- Four of these clamp a motor's aluminium tube between its two end castings.
- From the head's seat on the rear casting to the front casting's face: 202 mm.
- On the way: 6 mm channels, and a hole in the rear casting that narrows to 5.3 mm.
- At the end: an M5 thread in cast aluminium, 9.5 mm deep.
- The head stands on a strip 11 mm wide and is reached only from behind.
- Clamp force 5 kN each when cold; the joint then warms by 80 K, screw and tube alike.
- 20,000 a year.

Heat sets the strength here. Aluminium grows more than steel, by 11 × 10⁻⁶ × 80 = 0.09% of the length, which can add 180 MPa to the shank, or 2.8 kN. The screw must therefore stand about 7.8 kN, or 550 MPa in an M5 thread. Hardened 23MnB4 does that.

The length is 210 mm under the head, so 8 mm enters the aluminium and the tip stays 1.5 mm off the hole's bottom. Less the tip's 1 mm taper, 7 mm of full thread, 1.4 diameters, engages.

At 20,000 a year, heading and thread rolling waste no metal. Rolling raises the thread from a blank of its pitch diameter, so the shank is 4.48 mm, which also leaves more play in the channels. Only the last 20 mm is threaded. The tip can stand 0.5 mm off centre in its channel, where a square end, the full 5 mm wide, would catch on the tapped hole's edge or start crooked in the soft aluminium. So the last 1 mm tapers to 3 mm: even off centre, the tip's end reaches only 2 mm from the hole's axis, and the thread's crests stand at 2.07 mm. A cylindrical head of 8.5 mm fits the strip, and its 4 mm hexagon socket takes a key straight from behind.

The model, in CadQuery:

```python
"""Tie screw."""

import math

import cadquery as cq

TIE_L = 210
TIE_THREAD = 20
TIE_POINT = (3, 1)  # the tip's diameter and the taper's length; it finds the tapped hole from 0.5 off centre
TIE_SHANK = 4.48
TIE_HEAD = (8.5, 5)
TIE_KEY = 4


def half_section(*contour):
    """The closed half section through (diameter, z) points, to revolve about z."""
    return cq.Workplane("XZ").polyline([(d / 2, z) for d, z in contour]).close()


def core_of(contour):
    """The half section between a contour and the axis."""
    return half_section((0, contour[0][1]), *contour, (0, contour[-1][1]))


TIE_BLANK = [(TIE_SHANK, -0.3), (TIE_SHANK + 0.6, 0), (TIE_HEAD[0], 0), (TIE_HEAD[0], TIE_HEAD[1] - 0.5), (TIE_HEAD[0] - 1, TIE_HEAD[1])]
TIE_SOCKET = 2.8

screw = core_of(
    [(TIE_POINT[0], -TIE_L), (5, TIE_POINT[1] - TIE_L), (5, TIE_THREAD - TIE_L), (TIE_SHANK, TIE_THREAD - TIE_L), *TIE_BLANK]
).revolve(360, (0, 0, 0), (0, 1, 0))
socket = (
    cq.Workplane("XY", origin=(0, 0, TIE_HEAD[1]))
    .polygon(6, TIE_KEY / math.cos(math.pi / 6))
    .extrude(-TIE_SOCKET)
)

result = screw.cut(socket)
```
